Above a robot's lift plate, gears and greased screws need a cover that rises with the plate. This part is the cover's side wall; a flat lid is welded on at 80 mm above the plate's top face, which is the datum. The plate reaches 352 mm across and from 136 mm ahead of the lift's axis to 176 mm behind it. The wall slides through a 350 x 370 mm opening with 44 mm corners in the robot's fixed top cover, centred 10 mm behind the axis. Seen from the plate, that cover's underside is 61 mm up when lowered and 1 mm up when raised, with 2 mm more travel possible. A felt strip, 12 mm wide and 5 mm thick, is glued on top of that cover round the opening and touches the wall all round. The wall carries only knocks. 200 a year.

The wall has to fit round the plate and inside the opening, and it must still close the opening at full lift. At 342 x 362 mm outside, with 40 mm corners, it keeps an even 4 mm to the top cover, which the felt bridges. Its 1.5 mm thickness leaves 3.5 mm beside and behind the plate.

Its height follows from the stroke. The wall runs from the lid at 80 mm down to 4 mm below the plate's top, 84 mm in all. When raised, its lower edge is still 5 mm under the cover, and 3 mm after the extra travel, so no gap opens and the edge can't catch on the way down.

It is one laser-cut strip of DC01, about 1,335 mm long, rolled at four corners and closed by a single butt weld, ground flush outside so that it slides past the felt. The large corner radius suits rolls and needs no die. The lid then holds the upper edge in shape. Both are powder coated together.

The part in CadQuery (millimetres):

```python
"""Hood wall. z = 0 is its lower edge, 4 mm below the plate's top face; x = y = 0 is the lift's axis."""

import cadquery as cq

HOOD, HOOD_X, HOOD_R, HOOD_T, HOOD_DROP = (342, 362), -10, 40, 1.5, 4  # it rises with the lift and stays inside the cover
PILLAR_L = 80


def hood_block(more=0):
    return (
        cq.Workplane("XY", origin=(HOOD_X, 0, 0))
        .rect(HOOD[0] + 2 * more, HOOD[1] + 2 * more)
        .extrude(PILLAR_L + HOOD_DROP)
        .edges("|Z")
        .fillet(HOOD_R + more)
    )


def make_hood_wall():
    return hood_block().cut(hood_block(-HOOD_T))


result = make_hood_wall()
```
